This bracket joins the yaw motor of a small camera gimbal to its roll motor. Datum: centre of the camera head; y aft, z up.

The yaw motor's rotor faces down at y 17.5, z 31.5. It has three M2 threads on a 7 mm radius and a 6 mm bore for the leads. The roll motor, 28 mm across, lies on the y axis with its back at y 45. It has three M2 threads on a 9.5 mm radius, and again a 6 mm bore. Leads of 1.4 mm run from one bore to the other, entering the second from behind. The roll motor's screws also hold a steel balance disc, 30 mm across and 10 mm thick, against the bracket's back; the leads go round it and in through its middle.

The hull's underside is at z 33, and the bracket swings 90° each way beneath it. The pitching head is 54 mm wide and reaches 23 mm from the pitch axis, which runs along x through the datum. It rolls 25° each way about the y axis, and the yoke beside it rolls in to x ±18. About 0.3 kg turns with the bracket, so count on 9 N at 3 g; peak motor torque is 0.08 N m. Outdoors, 50 a year.

The two motors stand at a right angle, so the bracket is an L: a 3 mm plate over the head and a 3 mm wall behind the roll motor. The loads are small, and printed PA12 gives the lead tunnel without tooling.

The plate's top is at z 30.5, which leaves 2.5 mm under the hull. A boss 1 mm high reaches up to the yaw rotor; without it the plate would swing only 1.5 mm under the hull. The plate's underside, at z 27.5, clears the pitching head by 4.5 mm while the roll is level. Rolled 25°, the head comes within about 1 mm of the plate's round nose, so the plate can't grow downwards there. At most 28 mm wide, the plate stays between the sides of the rolling yoke.

A solid gusset stiffens the corner, where the bending is greatest, and ends 1.5 mm above the roll motor. A tunnel 7 x 6.5 mm runs through it, so the leads go straight back over the motor and turn down into its bore.

Screw holes are 2.4 mm for M2. The yaw screws' heads sit in 4.4 mm counterbores 1 mm deep, which leave 3 mm of plate and boss under them.

The part in FreeCAD (millimetres):

```python
"""Yaw arm. From the yaw motor back over the head and down to the roll motor, with a tunnel for the leads."""

import FreeCAD as App
import Part
from FreeCAD import Vector
from math import cos, radians, sin

CLEAR = {2: 2.4, 3: 3.4, 4: 4.5, 5: 5.5, 6: 6.6, 8: 8.4}
DAMPER_H = 6
CAMERA_WALL = 2.5
CAMERA_BACK_SECTION = [(20, 333), (33, 343), (33, 362), (23, 374.5)]
HEAD_Y = -298
HEAD_Z = 297  # low enough to roll through its whole range at any pitch and yaw
YAW_Y = -280.5
GIMBAL_WALL = 3
YAW_NOSE_R = 10.5
SERVO_D, SERVO_H, SERVO_BASE_R, SERVO_BELL_R, SERVO_BORE = 28, 13, 9.5, 7, 6
YOKE_BACK = 32
FLIP = App.Placement(Vector(0, 0, 0), App.Rotation(Vector(1, 0, 0), 180))


def pos(x, y, z):
    return App.Placement(Vector(x, y, z), App.Rotation())


def outline(points):
    """A closed face through the points."""
    return Part.Face(Part.makePolygon(points + [points[0]]))


def ring(radius, count, start=0):
    return [(radius * cos(radians(start + 360 * k / count)), radius * sin(radians(start + 360 * k / count))) for k in range(count)]


def bore(places, d, depth, above=0):
    drill = Part.makeCylinder(d / 2, depth + above, Vector(0, 0, -depth))
    return [drill.transformed(place.toMatrix()) for place in places]


CAMERA_FLOOR = CAMERA_BACK_SECTION[0][1] + CAMERA_WALL
SERVO_BASE_HOLES, SERVO_BELL_HOLES = ring(SERVO_BASE_R, 3, 90), ring(SERVO_BELL_R, 3, 90)
GIMBAL_PLATE_Z = CAMERA_FLOOR + DAMPER_H
YAW_MOTOR = App.Placement(Vector(0, YAW_Y - HEAD_Y, GIMBAL_PLATE_Z - HEAD_Z), App.Rotation(Vector(0, 1, 0), 180))
ROLL_MOTOR = App.Placement(Vector(0, YOKE_BACK + SERVO_H, 0), App.Rotation(Vector(1, 0, 0), 90))


def base_screws(motor):
    """Where the screws enter the bracket, a wall's thickness behind the stator."""
    return [motor * pos(x, y, -GIMBAL_WALL) * FLIP for x, y in SERVO_BASE_HOLES]


def bell_screws(motor):
    return [motor * pos(x, y, SERVO_H + GIMBAL_WALL) for x, y in SERVO_BELL_HOLES]


YAW_ARM_TOP = GIMBAL_PLATE_Z - SERVO_H - 1  # it swings 2.5 under the hull
YAW_CABLE_Z = YAW_ARM_TOP - GIMBAL_WALL - 3.5

y0, top, yaw, half = YOKE_BACK + SERVO_H, YAW_ARM_TOP - HEAD_Z, YAW_Y - HEAD_Y, SERVO_D / 2
back, root, rotor = y0 + GIMBAL_WALL, yaw + YAW_NOSE_R, YAW_MOTOR * pos(0, 0, SERVO_H)

plate = outline([
    Vector(x, y, top)
    for x, y in [(-YAW_NOSE_R, yaw), (YAW_NOSE_R, yaw), (half, root), (half, back), (-half, back), (-half, root)]
]).extrude(Vector(0, 0, -GIMBAL_WALL))
boss = Part.makeCylinder(YAW_NOSE_R, GIMBAL_WALL + 1, rotor.Base, Vector(0, 0, -1))
arm = plate.fuse(boss).removeSplitter()

wall = Part.makeBox(2 * half, GIMBAL_WALL, top + half, Vector(-half, y0, -half))
corners = [e for e in wall.Edges if abs(e.CenterOfMass.z + half) < 0.01 and abs(e.Length - GIMBAL_WALL) < 0.01]
wall = wall.makeFillet(12, corners)

gusset = outline([
    Vector(-half, y, z)
    for y, z in [(y0, half + 1.5), (y0, top - GIMBAL_WALL), (root, top - GIMBAL_WALL), (y0 - 6, half + 1.5)]
]).extrude(Vector(2 * half, 0, 0))
arm = arm.fuse(wall).fuse(gusset).removeSplitter()

tunnel_z = YAW_CABLE_Z - HEAD_Z - 3
arm = arm.cut(Part.makeBox(7, back - root, top - GIMBAL_WALL - tunnel_z, Vector(-3.5, root, tunnel_z)))

holes = bore(base_screws(ROLL_MOTOR), CLEAR[2], GIMBAL_WALL)
holes += bore(bell_screws(YAW_MOTOR), CLEAR[2], GIMBAL_WALL)
holes += bore(bell_screws(YAW_MOTOR), 4.4, 0, above=2)
holes += bore([ROLL_MOTOR, rotor * FLIP], SERVO_BORE, GIMBAL_WALL + 1)
for hole in holes:
    arm = arm.cut(hole)

result = arm.removeSplitter()
Part.show(result)
```
